This is the rear half of the cover round a guide robot's wheeled base. Datum: floor level, midway between the drive wheels; y points rearward.

It meets the front half at y = 0 with a 1 mm seam. Half widths there, by height: 228 at 52, 237 at 62, 248 at 80, 260 at 110, 268 at 150, 271 at 190, 273 at 230, 275 at 280. Castors swing beneath it, up to 53 high. An open slot begins at 267.

Inside, the base plate's rear corners reach x ±147, y 234, rounded 12, at heights 61 to 69. M4 threaded supports stand at y 12, heights 98 and 205, on both sides. A door frame's rim, 172.6 × 162.6 with 19.3 corners, is centred 146 high at the rear. The frame's flange is bonded behind the wall, but only from 90 high upward. Two sensor cups, 45 × 22 with round ends, sit at x ±177, 189 high, turned 34 degrees outward.

It must come off backward. The cups' sensors have plugged leads with 150 of slack; those of the battery door have only a short loop. Expect trolley knocks and mop water; 300 a year.

A large, thin, curved cover at 300 a year suits thermoforming: 3 mm white ABS, which takes knocks and water, with its edges and openings routed afterwards. The walls narrow downward all round, so the part leaves its mould.

The hem is at 55 mm, 2 mm above the castors, and the top edge at 267 mm. The rear bulges to about 275 mm. Near the hem its plan is squarer than higher up; with the upper curve, the wall would cut into the base plate's corners.

The door opening is 174 × 164 mm with 20 mm corners, 0.7 mm clear of the frame's rim. That leaves only 9 mm of wall below it, and the frame does not back this strip: its rim stands clear above, and its flange ends higher up. Over a span of about 150 mm, 9 × 3 mm of ABS yields at some 30 N (13.5 mm³ × 40 MPa ÷ (150 mm / 8)), too little for a trolley's knock. A 20 kg trolley at 0.5 m/s, stopped in 10 mm, presses with 250 N (2.5 J ÷ 0.01 m). So a bar, cut from 8 mm ABS sheet, 200 mm long, is bonded inside the wall below the opening, its top 0.5 mm under the opening's edge, clear of the frame's rim. Its back follows the wall; its front is straight, at y = 235, 1 mm behind the base plate's rear edge. A knock closes that 1 mm and then goes into the steel plate, which the bar faces over 2.5 mm of height (61 to 63.5): 50 mm of its length bears 2.5 × 50 mm² × 40 MPa = 5 kN. Handle the wall there with care until the bar is bonded in. The sensor ports have 0.15 mm round their cups for adhesive.

Four 5.5 mm holes beside the seam take M4 screws with some play. With the battery door unplugged and off, and these screws out, nothing hooks, and the half slides off backward; its two sensors are unplugged within the first 150 mm.

CAD program (build123d, mm):

```python
"""Rear skirt."""

import functools
import math
from build123d import *

WALL = 3  # formed shells
CLEAR = {3: 3.4, 4: 4.5, 5: 5.5, 6: 6.6}
SEAM = 1
BACK_Y = 270
SKIRT_HEM, SKIRT_TOP, SKIRT_FULLNESS = 55, 267, 2.55  # the castors swing under the hem
SKIRT_ROWS = [(42, 208, 238, 3), (43, 214, 243, 3), (46, 221, 249, 3), (52, 228, 255, 3), (62, 237, 260, 3), (80, 248, 263.5, 2.88),
              (110, 260, 266.5, 2.7), (150, 268, 269, 2.6), (190, 271, 271, 2.55), (230, 273, 273, 2.55), (280, 275, 275, 2.55)]
SKIRT_SCREW_Y = 12
SKIRT_SCREW_Z = (205, 98)
PORT_Z, PORT_W, PORT_H, PORT_X, PORT_TURN = 189, 45, 22, 177, 34  # ultrasonic rangers
PORT_GAP = 0.15
DOOR_Z = 146
DOOR_W = 174
DOOR_H = 164
DOOR_R = 20
BAR_L, BAR_T, BAR_Y, BAR_TOP = 200, 8, 235, 63.5  # backs the strip of wall under the door, 1 behind the base plate
BACK = Plane((0, BACK_Y, 0), x_dir=(-1, 0, 0), z_dir=(0, 1, 0)).location


def port(z, x=0, turn=0, rear=False):
    """A frame on the skirt's skin, its z pointing level outward."""
    low, high = next(rows for rows in zip(SKIRT_ROWS, SKIRT_ROWS[1:]) if rows[1][0] >= z)
    _, half, back, fullness = [a + (b - a) * (z - low[0]) / (high[0] - low[0]) for a, b in zip(low, high)]
    depth, n = (back, fullness) if rear else (half, SKIRT_FULLNESS)
    return Rot(0, 0, 180 * rear) * Pos(x, -depth * (1 - abs(x / half) ** n) ** (1 / n), z) * Rot(0, 0, turn) * Rot(90, 0, 0)


REAR_RANGERS = [port(PORT_Z, s * PORT_X, s * PORT_TURN, rear=True) for s in (-1, 1)]


def oval_point(half, depth, fullness, angle, draft=0):
    c, s = math.cos(angle), math.sin(angle)
    r = (abs(c) ** fullness + abs(s) ** fullness) ** (-1 / fullness)
    return (half - abs(depth * r * s) * math.tan(math.radians(draft))) * r * c, depth * r * s


def inward(net, wall):
    """The net of points one wall inside the given one, whose rows rise and run anticlockwise."""
    def at(i, j):
        return net[min(max(i, 0), len(net) - 1)][min(max(j, 0), len(net[0]) - 1)]

    def along(a, b, c):
        p, q = b - a, c - b
        return p + q if min(p.length, q.length) < 1e-9 else p * (q.length / p.length) + q * (p.length / q.length)

    return [[p - along(at(i, j - 1), p, at(i, j + 1)).cross(along(at(i - 1, j), p, at(i + 1, j))).normalized() * wall
             for j, p in enumerate(row)] for i, row in enumerate(net)]


@functools.cache
def skirt_body(wall=0):
    """The whole tub; with a wall, the room inside it."""
    net = []
    for z, half, back, fullness in SKIRT_ROWS:
        angles = [math.pi * (k / 24 + 0.5) for k in range(-1, 49)]  # once round, and a step beyond each end
        net.append([Vector(*oval_point(half, *((back, fullness) if math.sin(a) > 0 else (half, SKIRT_FULLNESS)), a), z) for a in angles])
    net = [row[1:-1] for row in inward(net, wall)]
    for row in (net[0], net[-1]):
        row[:] = [Vector(p.X, p.Y, row[0].Z) for p in row]
    return Solid.make_loft([Wire([Edge.make_spline(row, periodic=True)]) for row in net])


@functools.cache
def skirt_seat(z, side=1):
    """A frame in the skirt's left (+1) or right (-1) seam, its z pointing out square to the skin."""
    point, normal = max(skirt_body().find_intersection_points(Axis((0, SKIRT_SCREW_Y, z), (1, 0, 0))), key=lambda hit: hit[0].X)
    return Location((side * point.X, 0, z), (0, side * math.degrees(math.atan2(normal.X, normal.Z)), 0))


def skirt_screws(half):
    """The seats of the four screws of the front (-1) or rear (+1) half."""
    return [skirt_seat(z, side) * Pos(0, half * SKIRT_SCREW_Y) for side in (1, -1) for z in SKIRT_SCREW_Z]


def door_outline(grow=0):
    with BuildSketch() as outline:
        with Locations((0, DOOR_Z)):
            RectangleRounded(DOOR_W + 2 * grow, DOOR_H + 2 * grow, DOOR_R + grow)
    return outline.sketch


def rear_prism(outline, draft=0):
    """An outline, drawn from behind, carried through the skirt's rear wall; with draft it narrows inward."""
    with BuildPart() as prism:
        with BuildSketch(Plane(BACK).offset(10)):
            add(outline)
        extrude(amount=-70, taper=draft)
    return prism.part


def port_outline(width, height):
    with BuildSketch() as outline:
        SlotOverall(width + 2 * PORT_GAP, height + 2 * PORT_GAP)
    return outline.sketch


def port_prism(place, width, height):
    with BuildPart() as prism:
        with BuildSketch(Plane(place).offset(WALL)):
            add(port_outline(width, height))
        extrude(amount=-4 * WALL)
    return prism.part


def skirt_blank(half):
    with BuildPart() as skirt:
        add(skirt_body())
        split(bisect_by=Plane.XY.offset(SKIRT_TOP), keep=Keep.BOTTOM)
        split(bisect_by=Plane.XY.offset(SKIRT_HEM))
        split(bisect_by=Plane((0, half * SEAM / 2, 0), z_dir=(0, half, 0)))
        add(skirt_body(WALL), mode=Mode.SUBTRACT)
        with Locations(*skirt_screws(half)):
            Cylinder(CLEAR[5] / 2, 4 * WALL, mode=Mode.SUBTRACT)
    return skirt.part


def hem_bar():
    """A bar of ABS sheet, bonded inside the wall under the door; it leads a knock to the base plate's edge."""
    with BuildPart() as bar:
        with Locations((0, BAR_Y, BAR_TOP)):
            Box(BAR_L, 30, BAR_T, align=(Align.CENTER, Align.MIN, Align.MAX))
        add(skirt_body(WALL - 1), mode=Mode.INTERSECT)  # drawn 1 into the wall, to be one solid with it
    return bar.part


def at(points, z, frame=Location(), turn=Location()):
    return [frame * Pos(x, y, z) * turn for x, y in points]


with BuildPart() as skirt:
    add(skirt_blank(1))
    add([port_prism(place, PORT_W, PORT_H) for place in REAR_RANGERS], mode=Mode.SUBTRACT)
    add(rear_prism(door_outline()), mode=Mode.SUBTRACT)
    add(hem_bar())

result = skirt.part
```
